- Balances line pressure on a coupler's slider, and opens a vent when the slider is pushed in.
- Datum: front face of the head; distances run back.
- Slider's neck: 20.5 spigot, 2.7 long, then M20x1 ending at 12.5.
- Fixed bushing: bore 30; its shoulder, bore 27, stops the front face at rest. Stroke 4 back.
- Ahead of the head, 350 bar fills the ring between the 24 neck and the bore. Behind it is drain pressure.
- Return spring, 29 outside and 24.6 inside: seats at 7.5 on the piston and 26.5 on a fixed body, 89 to 109 N.
- Fixed hard seal ring for an 18 shaft, from 29.1 to 31.1, with 350 bar behind it: tight at rest, leaking before full stroke.
- 100 l/min flows through the middle; a 12 mm hexagon key must pass.
- Fixed floor at 38.
- 8,000 a year.

Balance sets the proportions: 30² - 24² = 18², so the ring ahead of the head and the tail both have 254 mm², and line pressure cancels.

The part is turned from 42CrMo4, with head and tail ground true to the pilot bore. The thinnest wall that holds pressure is 1.8, where the thread relief lies under the 24 hub: 35 x 10.2 / 1.8 = 198 MPa. The tail's 14 bore passes the key and leaves a 2 mm wall.

Two grooves, 0.8 wide and 0.2 deep, are milled along the tail. They end 0.4 short of the seal ring at rest and reach its far side after 2.4 of the 4 mm stroke. Being narrow, they let the hard ring bridge them.

The tail ends at 33.5, so at full stroke it stays 0.5 off the floor. The head has a groove for a glide ring on an O-ring. Flats 21 across on the hub take a spanner for tightening.

CAD program (CadQuery, mm):

```python
"""Piston. The head's front face is at z = -17.5, and z runs forward."""

import math

import cadquery as cq

PLAY, BREAK, LEAD = 0.08, 0.3, 0.8
NECK_D, PISTON_D, TAIL_D = 24, 30, 18
NECK_PILOT_D, PILOT_BREAK = 20.5, 0.2
PILOT = 3
TAPER, TAPER_DROP = 1.5, 1  # length and change in diameter of the glide rings' lead-ins
PISTON_FRONT = -17.5
PISTON_BACK = -25
PISTON_THREAD, PISTON_RELIEF = (20, 1, PISTON_FRONT - PILOT, -30), (20.4, -30, -32)
GLAND = 5
PISTON_GROOVE = (PISTON_D - GLAND, -19.5, -21.7)
TAIL_BORE = 14
PISTON_FLOOR, PISTON_AF, FLATS_FRONT, HUB_BACK, TAIL_END = -32, 21, -34, -39, -51
FLUTE_D, FLUTE_DEPTH, FLUTE_FRONT, FLUTE_BACK = 1, 0.2, -40, -45.8  # vent grooves, which the hard glide ring bridges
FLUTE_AXIS = (TAIL_D + FLUTE_D) / 2 - FLUTE_DEPTH

(thread, _, thread_front, _), head = PISTON_THREAD, PISTON_D - PLAY

# Turned body, with its chamfers in the profile
body = (
    cq.Workplane("XZ")
    .polyline([
        (NECK_PILOT_D / 2, PISTON_FRONT - PILOT_BREAK),
        (NECK_PILOT_D / 2 + PILOT_BREAK, PISTON_FRONT),
        (head / 2 - BREAK, PISTON_FRONT),
        (head / 2, PISTON_FRONT - BREAK),
        (head / 2, PISTON_BACK + BREAK),
        (head / 2 - BREAK, PISTON_BACK),
        (NECK_D / 2, PISTON_BACK),
        (NECK_D / 2, HUB_BACK + LEAD),
        (NECK_D / 2 - LEAD, HUB_BACK),
        (TAIL_D / 2, HUB_BACK),
        (TAIL_D / 2, TAIL_END + TAPER),
        ((TAIL_D - TAPER_DROP) / 2, TAIL_END),
        (TAIL_BORE / 2, TAIL_END),
        (TAIL_BORE / 2, PISTON_FLOOR),
        (thread / 2, PISTON_FLOOR),
        (thread / 2, thread_front),
        (NECK_PILOT_D / 2, thread_front),
    ])
    .close()
    .revolve(360, (0, 0), (0, 1))
)

# Seal groove and thread relief
groove_d, groove_front, groove_back = PISTON_GROOVE
groove = (
    cq.Workplane("XY", origin=(0, 0, groove_back))
    .circle(PISTON_D)
    .circle(groove_d / 2)
    .extrude(groove_front - groove_back)
)
relief_d, relief_front, relief_back = PISTON_RELIEF
relief = (
    cq.Workplane("XY", origin=(0, 0, relief_back))
    .circle(relief_d / 2)
    .extrude(relief_front - relief_back)
)

# Wrench flats
flats = (
    cq.Workplane("XY", origin=(0, 0, HUB_BACK))
    .rarray(1, PISTON_AF + NECK_D, 1, 2)
    .rect(NECK_D, NECK_D)
    .extrude(FLATS_FRONT - HUB_BACK)
)

result = body.cut(groove).cut(relief).cut(flats)

# Round-ended vent grooves along the tail
r = FLUTE_D / 2
bulge = r * math.sqrt(0.5)
for side in (-1, 1):
    flute = (
        cq.Workplane("XZ", origin=(0, side * FLUTE_AXIS, 0))
        .moveTo(0, FLUTE_BACK - r)
        .threePointArc((bulge, FLUTE_BACK - bulge), (r, FLUTE_BACK))
        .lineTo(r, FLUTE_FRONT)
        .threePointArc((bulge, FLUTE_FRONT + bulge), (0, FLUTE_FRONT + r))
        .close()
        .revolve(360, (0, 0), (0, 1))
    )
    result = result.cut(flute)
```
